The job is a flat gear wheel that passes a servo's torque to the pinion of its last stage. Its underside is z = 0.

- Driver: hardened pinion, 10 teeth, module 0.4, 20 degrees, shift +0.4, with full teeth from z = −0.5 to 2.2 mm. Centres 9.0 mm, reduction 3.5:1. Take 0.03 mm of backlash from your teeth.
- Pinion carried, on the same axis: 14 teeth, module 0.4, shift +0.3. Its end is topped to 5.8 mm across and chamfered, enters from below and finishes at z = 2.0 mm.
- A fixed flange lies above at z = 2.1 mm; another gear's hub lies below at z = −0.5 mm.
- The output shaft, 6.6 mm across, passes 10.8 mm from your axis.

At stall it carries 0.38 N m, in grease. 30,000 a year are needed, and we can't grind a toothed hole.

The reduction gives 35 teeth, and a −0.4 shift keeps the 9.0 mm centres. It also holds the outside to 14.48 mm, which passes the output shaft with about 0.25 mm to spare.

Stall puts 380 / 7 = 54 N on a 2 mm face. Against a hardened pinion a soft wheel would wear first, so the teeth are case-hardened 16MnCr5. Hardening in a clamped stack keeps the thin wheel flat and leaves the hole soft, which matters because the hole can't be ground afterwards.

That hole is broached with the pinion's 14 teeth. It is 0.01 mm tight on the topped tips and slightly free on flanks and roots, so the torque goes through tooth flanks and the pinion's bore is spared. A 90-degree countersink from below lets the chamfered end centre itself before pressing.

The 2.0 mm thickness ends flush with the pinion and leaves 0.1 mm to the flange.

The part in CadQuery (millimetres):

```python
"""Third wheel."""

import math
import cadquery as cq

WHEEL_3 = (0.4, 35, -0.4)
PINION_3 = (0.4, 14, 0.3)
PRESSURE_ANGLE, BACKLASH = 20, 0.03  # of each mesh, all taken off the wheel's teeth
LEAD_IN = 0.3
STUB_PRESS, STUB_PLAY = 0.01, 0.01  # a pinion's stub is tight across its topped teeth only, which spares its bore; flanks and roots are free
STUB_3_D = 5.8
WHEEL_3_T = 2


def tip_d(gear):
    module, teeth, shift = gear
    return module * (teeth + 2 + 2 * shift)


def root_d(gear):
    module, teeth, shift = gear
    return module * (teeth - 2.5 + 2 * shift)


def polar(radius, degrees):
    return radius * math.cos(math.radians(degrees)), radius * math.sin(math.radians(degrees))


def thinning(gear):
    """Wheels, which are shifted inward and have the broader tips, give all of the backlash."""
    return BACKLASH if gear[2] < 0 else 0


def flank(gear, top_d=None, play=0.0):
    """(radius, half the tooth's angle) from root to tip along the involute; play is added to flanks and roots."""
    module, teeth, shift = gear
    alpha = math.radians(PRESSURE_ANGLE)
    pitch_r = module * teeth / 2
    base_r, root_r, top_r = pitch_r * math.cos(alpha), root_d(gear) / 2 + play, (top_d or tip_d(gear)) / 2
    thickness = module * (math.pi / 2 + 2 * shift * math.tan(alpha)) - thinning(gear) + 2 * play
    start_r = max(base_r, root_r)
    points = []
    for radius in (start_r, (2 * start_r + top_r) / 3, top_r):
        roll = math.acos(base_r / radius)
        points.append((radius, math.degrees(thickness / 2 / pitch_r + math.tan(alpha) - alpha - math.tan(roll) + roll)))
    return [(root_r, points[0][1])] * (root_r < start_r) + points


def gear_outline(gear, **options):
    """Spur teeth, the first one centred on +x."""
    points, pitch = flank(gear, **options), 360 / gear[1]
    (root_r, root_a), top_r = points[0], points[-1][0]
    outline = cq.Workplane("XY").moveTo(*polar(root_r, -root_a))
    for k in range(gear[1]):
        middle = k * pitch
        up = [polar(r, middle - a) for r, a in points]
        down = [polar(r, middle + a) for r, a in reversed(points)]
        if len(points) > 3:
            outline = outline.lineTo(*up[1])
        outline = (
            outline.threePointArc(up[-2], up[-1])
            .threePointArc(polar(top_r, middle), down[0])
            .threePointArc(down[1], down[2])
        )
        if len(points) > 3:
            outline = outline.lineTo(*down[3])
        outline = outline.threePointArc(
            polar(root_r, middle + pitch / 2), polar(root_r, middle + pitch - root_a)
        )
    return outline.close()


def mouth(d, angle=90):
    """The cone of a countersink that is d across at z = 0, and points up."""
    return (
        cq.Workplane("XZ")
        .polyline([(0, 0), (d / 2, 0), (0, d / 2 / math.tan(math.radians(angle / 2)))])
        .close()
        .revolve(360, (0, 0, 0), (0, 1, 0))
    )


def stub_hole(gear, stub_d):
    """The broached hole that grips a pinion's stub."""
    return gear_outline(gear, top_d=stub_d - STUB_PRESS, play=STUB_PLAY)


def stub_mouth_d(gear):
    """The countersink that leads the stub into that hole."""
    return root_d(gear) + 2 * LEAD_IN


def make_third_wheel():
    """Its pinion enters at z = 0."""
    return (
        gear_outline(WHEEL_3)
        .extrude(WHEEL_3_T)
        .cut(stub_hole(PINION_3, STUB_3_D).extrude(WHEEL_3_T))
        .cut(mouth(stub_mouth_d(PINION_3)))
    )


result = make_third_wheel()
```
